Twenty gauge heads a year each need a lower plate that holds a measuring probe and the sleeve that lands on the workpiece. Measured from the head's axis, the probe screws in from above at the centre with an M12 x 1 thread 11 mm long; the sleeve, 54 across with a 24 mm spigot 3 high, hangs below on four M5 screws on a 40 circle, in line with the plate's axes; and four 19 mm posts with M6 threads stand on top at (±19.5, ±54). An air cylinder moves the head at 300 mm/s and pushes the sleeve down with up to 483 N, and a press head works 58 mm from the axis on the x side.

This plate rides up and down in every cycle under a modest force, so aluminium 6061 keeps it light. With all 483 N at the centre and the posts 108 apart, the moment is 13 N m. On the centre line, holes leave 37 mm of width. Counting only the 11.5 mm left above the spigot's seat, the stress is 16 MPa.

The 15 mm thickness takes the probe's whole thread. It also leaves 8.5 mm over the sunk M6 heads that hold the posts from below. An outline of 60 x 134 just surrounds the posts and stays 28 mm clear of the press head.

The sleeve's 24 mm seat and the probe's thread share one axis, so the probe stands central in the sleeve. The sleeve's screws drop in from above through plain 5.5 holes. Milling from below suits the seat and counterbores, and the plate is then tumbled and anodised.

CAD program (FreeCAD, mm):

```python
"""Cage bottom."""

import math
import FreeCAD as App
import Part
from FreeCAD import Vector

LEAD_IN = 0.5  # chamfer on seats, spigots and shaft ends
CLEAR = {3: 3.4, 4: 4.5, 5: 5.5, 6: 6.6, 8: 9, 10: 11, 16: 17.5}  # ISO 273 clearance holes
SINK = {4: (8, 4.5), 5: (10, 5.5), 6: (11, 6.5), 8: (15, 8.5), 10: (18, 10.5)}  # DIN 974 counterbores: diameter, depth
CENTRE = [(0, 0)]


def grid(dx, dy, x=0, y=0):
    """The corners of a rectangle about (x, y); two points if a side is 0."""
    return sorted({(x + i * dx / 2, y + j * dy / 2) for i in (-1, 1) for j in (-1, 1)})


def ring(d, count, start=0, x=0):
    """A bolt circle about (x, 0)."""
    angles = [math.radians(start + 360 * k / count) for k in range(count)]
    return [(x + d / 2 * math.cos(a), d / 2 * math.sin(a)) for a in angles]


CAGE_W = 60
CAGE_LOWER_L = 134
CAGE_T = 15
CAGE_POSTS = grid(39, 108)
SLEEVE_SCREWS = ring(40, 4)


def holes(part, d, start, end, at=CENTRE):
    return part.cut([Part.makeCylinder(d / 2, end - start, Vector(u, v, start)) for u, v in at])


def countersinks(part, d, under, mouth, at=CENTRE):
    """90 degree cones from d at the mouth to the diameter under it."""
    return part.cut([Part.makeCone(d / 2, under / 2, (d - under) / 2, Vector(u, v, mouth)) for u, v in at])


def seats(part, d, mouth, floor, at=CENTRE):
    """H7 bores with a lead-in."""
    part = holes(part, d, mouth, floor, at)
    return countersinks(part, d + 2 * LEAD_IN, d, mouth, at)


def counterbores(part, size, mouth, far, at=CENTRE):
    """Clearance holes for cap screws whose heads lie under the face."""
    d, depth = SINK[size]
    part = holes(part, CLEAR[size], mouth, far, at)
    return holes(part, d, mouth, mouth + depth, at)


def make_cage_bottom():
    plate = Part.makeBox(CAGE_W, CAGE_LOWER_L, CAGE_T, Vector(-CAGE_W / 2, -CAGE_LOWER_L / 2, 0))
    corners = [e for e in plate.Edges if abs(e.BoundBox.ZLength - CAGE_T) < 0.01]
    plate = plate.makeChamfer(3, corners)
    plate = holes(plate, 12, 0, CAGE_T)
    plate = seats(plate, 24, 0, 3.5)
    plate = holes(plate, CLEAR[5], 0, CAGE_T, SLEEVE_SCREWS)
    plate = counterbores(plate, 6, 0, CAGE_T, CAGE_POSTS)
    return plate.removeSplitter()


result = make_cage_bottom()
Part.show(result)
```
